Each crank in a cycloidal reducer runs in two tapered roller bearings. Their outer cups are pressed home against circlips, and something between cup and circlip must set the preload.

1. Cup: 58 mm OD, about 45 mm bore at its back face.
2. Circlip: for a 58 mm bore, 2 mm thick, open at one side and uneven in width.
3. The bearing's roller cage turns inside the cup, 43 mm across at the end toward the circlip and wider at the other.
4. The space is gauged for each bearing: 0.8 to 1.2 mm, to the nearest 0.01.
5. Thrust reaches about 8 kN at a start.
6. It must drop freely into the 58 mm seat.
7. Six go into each reducer, 18,000 a year.

The preload is chosen by gauge, so the part is a plain flat ring kept in stock in thickness grades. It is blanked from hard-rolled spring steel strip, which needs no hardening afterwards, and ground on both faces. The middle grade is 1 mm; the others run 0.2 mm either way in steps of 0.01.

An outside diameter of 57.8 mm drops into the seat with 0.1 mm a side and stays central. The 49 mm bore keeps 3 mm away from the turning cage. The ring also spans the circlip's gap and its uneven width, so the cup rests on a full circle. Its face is 738 mm²; even half of that would carry 8 kN at 22 MPa.

The model, in CadQuery:

```python
"""Cup shim."""

import cadquery as cq

SHIM_OD, SHIM_BORE, SHIM_T = 57.8, 49, 1  # the middle grade, chosen by gauge to give the preload
outer = SHIM_OD
bore = SHIM_BORE
thickness = SHIM_T

ring = (
    cq.Workplane("XY")
    .circle(outer / 2)
    .circle(bore / 2)
    .extrude(thickness)
)

result = ring
```
